Two parallel cranks turn the shaft that lifts a mower's deck. A self-locking actuator holds them, yet bumps must be able to push the deck up while the actuator stands still. Datum: the shaft's axis; the crank is upright at mid height.

- Shaft: 25 mm tube.
- Actuator pin: 6 mm, 79 above the axis at mid height, with the actuator's other end 178 ahead of it. It takes 29.4 mm between head and washer. The actuator's eye is 20 wide and goes between the cranks, 21 apart.
- The deck's weight pulls the crank's top rearward. From mid height the shaft must be free to turn 20° forward.
- In normal use the cranks swing from 17° forward to 20° rearward.
- A cross tube lies behind: front face at 50, top at +53.
- At most 1,500 N on the pair.
- 600 a year.

The free turn calls for a slot, not a hole. The deck's weight keeps the pin in its near end; when the ground lifts the deck, the crank moves forward and the pin slides along. A 20° turn uses about 35 mm, so the slot is 40 mm between centres and 6.4 mm wide.

The slot rises 20° toward the rear. If it were level, its far end would strike the cross tube at the lowest setting, by about 2 mm. Sloped, it passes 11 mm above.

The crank is laser-cut from 4 mm S235, so that the pair and its gap fit the pin. It tapers from a 40 mm boss to a 20 mm eye. With 750 N on each crank, the section beside the boss sees 750 × 59 / 817 = 54 MPa. The slot keeps 6.8 mm of steel all round. A hole of 25.3 mm slides over the shaft for welding.

The model, in FreeCAD:

```python
"""Actuator crank. The deck's weight holds the pin in the near end of the slot; the ground may lift the deck away from it.
Drawn lying down, with the shaft's axis on z: +x is up at mid height, and -y is the rear."""

import math
import FreeCAD as App
import Part
from FreeCAD import Vector

LUG_T = 4
LIFT_D = 25
CRANK_L = 79
FLOAT_L, FLOAT_TILT = 40, 20  # the slot in which the deck rides up over a hump
CRANK_BOSS_R = 20
FORK_EYE_R = 10
SHAFT_HOLE = LIFT_D + 0.3
FORK_HOLE = 6.4


def sin(degrees):
    return math.sin(math.radians(degrees))


def cos(degrees):
    return math.cos(math.radians(degrees))


def polar(centre, radius, angle):
    return centre + Vector(radius * cos(angle), radius * sin(angle), 0)


def line(start, end):
    return Part.LineSegment(start, end).toShape()


def arc(centre, radius, start, middle, end):
    """An arc through three angles about its centre."""
    return Part.Arc(*[polar(centre, radius, a) for a in (start, middle, end)]).toShape()


def plate(edges):
    return Part.Face(Part.Wire(edges)).extrude(Vector(0, 0, LUG_T))


boss = Vector(0, 0, 0)
near = Vector(CRANK_L, 0, 0)
far = polar(near, FLOAT_L, FLOAT_TILT - 90)
front, rear = FLOAT_TILT, FLOAT_TILT + 180  # the directions square to the slot

# a tapered outline from the boss to the near eye, and on around the slot
lean = math.degrees(math.asin((CRANK_BOSS_R - FORK_EYE_R) / CRANK_L))
side = 90 - lean
# the lever's rear edge meets the slot's rear side where two tangents of the near eye cross
half = (360 - side - rear) / 2
corner = polar(near, FORK_EYE_R / cos(half), rear + half)

crank = plate([
    arc(boss, CRANK_BOSS_R, -side, 180, side),
    line(polar(boss, CRANK_BOSS_R, side), polar(near, FORK_EYE_R, side)),
    arc(near, FORK_EYE_R, side, (side + front) / 2, front),
    line(polar(near, FORK_EYE_R, front), polar(far, FORK_EYE_R, front)),
    arc(far, FORK_EYE_R, front, front - 90, rear),
    line(polar(far, FORK_EYE_R, rear), corner),
    line(corner, polar(boss, CRANK_BOSS_R, -side)),
])

shaft_hole = Part.makeCylinder(SHAFT_HOLE / 2, LUG_T)
slot = plate([
    arc(near, FORK_HOLE / 2, rear, front + 90, front),
    line(polar(near, FORK_HOLE / 2, front), polar(far, FORK_HOLE / 2, front)),
    arc(far, FORK_HOLE / 2, front, front - 90, rear),
    line(polar(far, FORK_HOLE / 2, rear), polar(near, FORK_HOLE / 2, rear)),
])

result = crank.cut(shaft_hole).cut(slot)
Part.show(result)
```
